Close the fan end of an upright motor and carry its upper bearing. z = 0 is the housing's end face; the fan is above.

- Housing: bore 135 mm, outside 145 mm. Inside, the coil ends reach z = -9 between 39 and 61 mm radius.
- Bearing 6205 (52 mm outside) from z = -5 to 10. It must slide, pushed down by a wave washer that is 2.4 mm high when loaded.
- Shaft seal 40 x 7 mm on a 25 mm shaft, from z = 16 to 23.
- Four M5 tie bolts at 79 mm radius, 45 degrees and every 90, pull down on this part.
- Fan cover: seats of 86.3 mm inside radius, M4 screws pointing inward at z = 6.5, at 40 degrees and every 90. From z = 23 up, the seats' ends slope inward at 45 degrees and rest on this part.
- The fan, 144 mm across, starts at z = 28.

The bearing carries 350 N sideways. Coolant drips from above. 3,000 a year.

**Material.** Grey iron, sand cast, then turned. It keeps a bearing seat true and damps noise. Bearing bore and register need a common axis, since they centre the rotor in the stator.

**Register.** 134.95 mm across and 4 mm deep in the housing's 135 mm bore.

**Bearing seat.** 52.02 mm, so the outer ring can slide. The bore ends at z = 12.4: 10 for the bearing plus 2.4 for the loaded washer. The hub reaches down to z = -8, just short of the coil ends.

**Seal seat.** 40 mm, 8.5 mm deep from the hub's top at 24.5, with a 20-degree lead-in and a shoulder.

**Water.** The top falls by about 1 mm from hub to rim, so drips run outward, away from the seal.

**Lugs.** Four, 24 mm wide and 24.5 mm high, stay below the fan. Each takes a tie bolt through a 5.5 mm hole and a cover screw in an M4 thread. The two are 5 degrees apart, so that their holes miss each other. The lugs end at 86.27 mm radius, just inside the cover's seats.

The model, in OpenSCAD:

```openscad
// Rear shield.

$fn = 96;
LARGE_FN = 192;  // for the rim and the lugs' outer faces
eps = 0.01;

CORE_Z = 132;
COVER_Z = 207;
HOUSING_L = 152;
REAR_Z = CORE_Z + HOUSING_L / 2;
DIAGONAL = 45;  // tie bolts and lugs lie on the diagonals
PLAY = 0.05;  // off each spigot
TAP_DRILL = [[4, 3.3], [5, 4.2], [6, 5], [8, 6.8]];
TAP_ROOM = 2.5;
COVER_TAP = [4, 9];
CLEAR = [[4, 4.5], [5, 5.5], [6, 6.6], [8, 9]];
REAR_BEARING_D = 52;
REAR_BEARING_W = 15;
REAR_SEAL_D = 40;
SEAL_DEPTH = 8.5;
SEAL_SHOULDER = 2.5;
LEAD_IN = tan(20);
SEAL_LEAD = 1.2;
UPPER_BEARING_Z = 203;
WAVE_H = 2.4;
END_PLAY = 0.02;
SHELL_R = 72.5;
TIE_R = 79;
REGISTER_H = 4;
STATOR_D = 135;
SHIELD_WALL = 6;
REAR_LUG_L = 26;
REAR_LUG_W = 24;
LUG_CORNER_R = 3;
LUG_DRAFT = 2;
LUG_BEVEL = 1.5;
REAR_H = 24.5;
REAR_HUB_R = 33;
REAR_HUB_LOW = -8;
REAR_SEAT_Z = UPPER_BEARING_Z + REAR_BEARING_W + WAVE_H - REAR_Z;
COVER_T = 1.21;
EMBOSS_R = 87.5;
COVER_SCREW_Z = 7.5;
COVER_SCREW_ANGLE = 40;
REAR_LUG_R = EMBOSS_R - COVER_T - PLAY / 2;

module four(radius, z, start = DIAGONAL) {
    for (i = [0:3])
        rotate([0, 0, start + 90 * i]) translate([radius, 0, z]) children();
}

module cover_screws(radius, z) {
    four(radius, z, COVER_SCREW_ANGLE) rotate([0, 90, 0]) children();
}

function xy(p) = [p[0], p[1]];
function unit(v) = v / norm(v);

// The arc that rounds corner p between its neighbours a and b
function fillet(a, p, b, radius, steps = 8) =
    let (
        u = unit(a - p),
        v = unit(b - p),
        half = acos(u * v) / 2,
        centre = p + unit(u + v) * radius / sin(half),
        from = p + u * radius / tan(half) - centre,
        to = p + v * radius / tan(half) - centre,
        start = atan2(from[1], from[0]),
        sweep = sign(cross(from, to)) * (180 - 2 * half)
    )
    [for (i = [0:steps])
        let (angle = start + sweep * i / steps)
        centre + radius * [cos(angle), sin(angle)]];

// A body of revolution through [r, z] or [r, z, corner radius].
module turned(points) {
    n = len(points);
    rotate_extrude()
        polygon([
            for (i = [0:n - 1])
                let (p = points[i])
                each len(p) == 3
                    ? fillet(xy(points[(i + n - 1) % n]), xy(p), xy(points[(i + 1) % n]), p[2])
                    : [p]
        ]);
}

// A blind tapped hole below z = 0, drilled a little deeper than its thread.
module tapped(d, depth) {
    r = lookup(d, TAP_DRILL) / 2;
    floor_z = -depth - TAP_ROOM;
    turned([[0, eps], [d / 2, eps], [d / 2, -depth], [r, -depth], [r, floor_z], [0, floor_z - 0.6 * r]]);
}

// A seal's bore below z = 0, with its lead-in and its shoulder.
module seal_seat(d) {
    r = d / 2;
    passage = d / 2 - SEAL_SHOULDER;
    mouth = r + SEAL_LEAD * LEAD_IN;
    turned([[0, eps], [mouth, eps], [mouth, 0], [r, -SEAL_LEAD], [r, -SEAL_DEPTH],
            [passage, -SEAL_DEPTH], [passage, -2 * SEAL_DEPTH], [0, -2 * SEAL_DEPTH]]);
}

// A lug with drafted sides, widest at its foot.
module lug() {
    x = REAR_LUG_L / 2 - LUG_CORNER_R;
    y = REAR_LUG_W / 2 - LUG_CORNER_R;
    hull()
        for (i = [-1, 1], j = [-1, 1])
            translate([i * x, j * y, 0])
                cylinder(h = REAR_H, r1 = LUG_CORNER_R + REAR_H * tan(LUG_DRAFT), r2 = LUG_CORNER_R);
}

// Its top falls toward the rim, so that water runs off.
module rear_shield_body() {
    register = (STATOR_D - PLAY) / 2;
    intersection() {
        four(TIE_R + 2, 0) lug();
        translate([0, 0, -eps])
            cylinder(h = REAR_H + 2 * eps, r = REAR_LUG_R, $fn = LARGE_FN);
    }
    turned([[0, REAR_HUB_LOW], [REAR_HUB_R - 1, REAR_HUB_LOW], [REAR_HUB_R, -REGISTER_H, 3],
            [register, -REGISTER_H], [register, 0],
            [SHELL_R + 0.5, 0], [SHELL_R, SHIELD_WALL - 1],
            [REAR_HUB_R + 0.5, SHIELD_WALL, 3], [REAR_HUB_R, REAR_H], [0, REAR_H]], $fn = LARGE_FN);
}

difference() {
    rear_shield_body();
    // The ends of the fan cover's embossed seats rest on this bevel
    turned([[REAR_LUG_R - LUG_BEVEL - eps, REAR_H + eps], [REAR_LUG_R + 1, REAR_H + eps],
            [REAR_LUG_R + 1, REAR_H - LUG_BEVEL - 1]], $fn = LARGE_FN);
    translate([0, 0, REAR_HUB_LOW - eps])
        cylinder(h = REAR_SEAT_Z - REAR_HUB_LOW + eps, d = REAR_BEARING_D + END_PLAY);
    translate([0, 0, REAR_H])
        seal_seat(REAR_SEAL_D);
    four(TIE_R, -eps)
        cylinder(h = REAR_H + 2 * eps, d = lookup(5, CLEAR));
    cover_screws(REAR_LUG_R, COVER_Z + COVER_SCREW_Z - REAR_Z)
        tapped(COVER_TAP[0], COVER_TAP[1]);
}
```
